This is the left side frame of a welding positioner whose table tilts between two such frames. Heights are from the floor, fore-and-aft sizes from the tilt axis, rear positive.

- Foot: 60 mm wide, top at 60; its centre lies 9 mm outside your inner face.
- Pivot boss: 48 mm spigot, welded in at height 420, position 0.
- Three 19 mm rods butt against the inner face, each held by an M10 thread from outside: (-35, 81), (-35, 271), (72, 81).
- M8 earth screw at (40, 136), M6 cable clip at (40, 270), M4 earthing strap at (85, 300), screwed in from inside.

The pivot brings 2.2 kN down and 540 N sideways. The back of the table sweeps round the axis at 131 mm, from straight ahead, over the top, to 45 degrees behind; stay within 120 mm there. Keep the inner face flat, since the cradle swings beside it. 400 a year, in a dusty shop.

The sideways push is what bends this part. Above the upper rod it acts on 149 mm, giving 80 N m. A flat 6 mm plate 170 wide would see 79 MPa and would whip. Folding both edges outward into 27 mm flanges brings it down to 35 MPa and makes the section about sixteen times as stiff, while the inner face stays flat for rods and cradle.

Laser cutting and two folds need no special tooling at 400 a year. I use S355 in its cold-forming grade, bent to an inside radius of 6 mm, equal to its thickness.

The flanges stop at 395. Above that only the web goes on, rounded at the front and sloped at the rear, and ending at 475, well inside the table's sweep. The boss hole is 48.3 mm, so the spigot drops in for welding. The M10 rod holes are 11 mm. The strap's M4 is tapped straight into the plate, so it needs no nut.

CAD program (build123d, mm):

```python
"""Left upright.

X is the fore-and-aft position with its sign reversed, so the front is at +X. Y is the height, and Z points outward from the inner face at 0.
The worm, its block and the clamp belong to the right upright (hand = 1) and cut nothing here.
"""

from math import cos, degrees, pi, radians, sin
from build123d import *

PIVOT_H = 420  # tilt axis above the floor
TILT_RANGE = 135  # from upright (+90) past flat to -45
FOOT = 60
PLATE = 6
PLATE_R = 6
FLANGE = 27
UP_FRONT, UP_REAR = -60, 110
UP_TOP, UP_ROUND, FLANGE_TOP, SLOPE_Y, SET_BACK = 475, 50, 395, 65, 3  # top of the uprights
ROD_SCREW = 10
RODS = [(-35, 81), (-35, 271), (72, 81)]  # fore-and-aft position (rear positive), height
EARTH_AT, LEAD_CLIP_AT = (40, 136), (40, 270)  # in the left upright: protective earth screw; screw of the motor lead's clip
BOND_SCREW = 4
BOND_AT = (85, 300)
BOSS_SPIGOT = 48
WELD_PLAY = 0.15  # round a boss that is welded in
CLEAR = {3: 3.4, 4: 4.5, 5: 5.5, 6: 6.6, 8: 9, 10: 11}  # ISO 273 medium
MODULE = 3
TEETH = 90
WORM_PD = 36
LEAD_ANGLE = 4.8  # locks itself
LEAD = pi * MODULE / cos(radians(LEAD_ANGLE))
WHEEL_PD = TEETH * LEAD / pi
CENTRES = (WHEEL_PD + WORM_PD) / 2
WORM_RISE = 15
BLOCK_UP = 14
BLOCK_HOLES, BLOCK_DOWEL, BLOCK_DOWEL_AT = (22, 88), 8, 24  # two dowels set the mesh and take the thrust
CLAMP_R, CLAMP_ANGLE, CLAMP_SLOT = 62, 35, 19  # clamp pin: from the tilt axis, above the rearward level
PIN_NOSE = 18
CUT = Mode.SUBTRACT


def polar(r, angle):
    return r * cos(radians(angle)), r * sin(radians(angle))


def corners_of(w, h):
    return [(sx * w / 2, sy * h / 2) for sx, sy in ((1, 1), (-1, 1), (-1, -1), (1, -1))]


def bent(points, t, r):
    """Section of sheet whose outer face runs anticlockwise through square corners."""
    way = [(Vector(*b) - Vector(*a)).normalized() for a, b in zip(points, points[1:])]
    left = [Vector(-w.Y, w.X) * t for w in way]
    inner = [Vector(*p) + a + b for p, a, b in zip(points, [Vector(), *left], [*left, Vector()])]
    face = Face(Wire.make_polygon([*points, *inner[::-1]]))
    for line, radius in ((points, r + t), (inner, r)):
        face = face.fillet_2d(radius, [face.vertices().sort_by_distance(p)[0] for p in line[1:-1]])
    return face


BLOCK_SCREWS = [(y - BLOCK_UP, z) for y, z in corners_of(*BLOCK_HOLES)]
BLOCK_DOWELS = [(-BLOCK_UP, s * BLOCK_DOWEL_AT) for s in (-1, 1)]


def on_upright(holes):
    """y, z in the frame of holes in the worm block's seating face."""
    along, down = Vector(*polar(1, WORM_RISE)), Vector(*polar(1, WORM_RISE - 90))
    spots = [Vector(0, PIVOT_H) + down * (CENTRES + a) + along * b for a, b in holes]
    return [(p.X, p.Y) for p in spots]


def upright_holes(hand):
    rods = {CLEAR[ROD_SCREW]: [(hand * y, z) for y, z in RODS]}
    if hand > 0:
        return {**rods, CLEAR[8]: on_upright(BLOCK_SCREWS), BLOCK_DOWEL: on_upright(BLOCK_DOWELS)}
    return {**rods, CLEAR[8]: [(-EARTH_AT[0], EARTH_AT[1])], CLEAR[6]: [(-LEAD_CLIP_AT[0], LEAD_CLIP_AT[1])], BOND_SCREW: [(-BOND_AT[0], BOND_AT[1])]}


hand = -1

front, rear = UP_FRONT + PLATE + PLATE_R + SET_BACK, UP_REAR - PLATE - PLATE_R - SET_BACK
top_rear = [(UP_REAR, FLANGE_TOP), (rear, FLANGE_TOP), (rear, FLANGE_TOP + 15), (SLOPE_Y, UP_TOP)]
outline = [(UP_FRONT, FOOT), (UP_REAR, FOOT), *top_rear, (front, UP_TOP), (front, FLANGE_TOP), (UP_FRONT, FLANGE_TOP)]
x0, x1 = sorted((hand * UP_FRONT, hand * UP_REAR))
with BuildPart() as upright:
    extrude(Plane.XZ * bent([(x0, FLANGE), (x0, 0), (x1, 0), (x1, FLANGE)], PLATE, PLATE_R), UP_TOP, dir=(0, 1, 0))
    with BuildSketch() as side:
        Polygon(*[(hand * y, z) for y, z in outline][::hand], align=None)
        for y, z, r in [(front, UP_TOP, UP_ROUND), (front, FLANGE_TOP, 2.5), (rear, FLANGE_TOP, 2.5), (SLOPE_Y, UP_TOP, 15)]:
            fillet(side.vertices().sort_by_distance((hand * y, z))[0], r)
    extrude(amount=FLANGE, mode=Mode.INTERSECT)
    fillet([g.sort_by(Axis.Y)[-1] for g in (upright.edges().filter_by(Axis.X).group_by(Axis.Z)[-1].filter_by(lambda e: s * (e.center().X - (x0 + x1) / 2) > 0) for s in (-1, 1))], 10)
    with BuildSketch():
        with Locations((0, PIVOT_H)):
            Circle(BOSS_SPIGOT / 2 + WELD_PLAY)
        for d, spots in upright_holes(hand).items():
            with Locations(spots):
                Circle(d / 2)
        if hand > 0:  # the clamp's slot; its ends stop the tilt
            spare = degrees((CLAMP_SLOT - PIN_NOSE - 0.2) / 2 / CLAMP_R)
            SlotArc(Edge.make_circle(CLAMP_R, Plane((0, PIVOT_H, 0)), CLAMP_ANGLE - TILT_RANGE + spare, CLAMP_ANGLE - spare), CLAMP_SLOT)
    extrude(amount=PLATE, mode=CUT)

result = upright.part
```
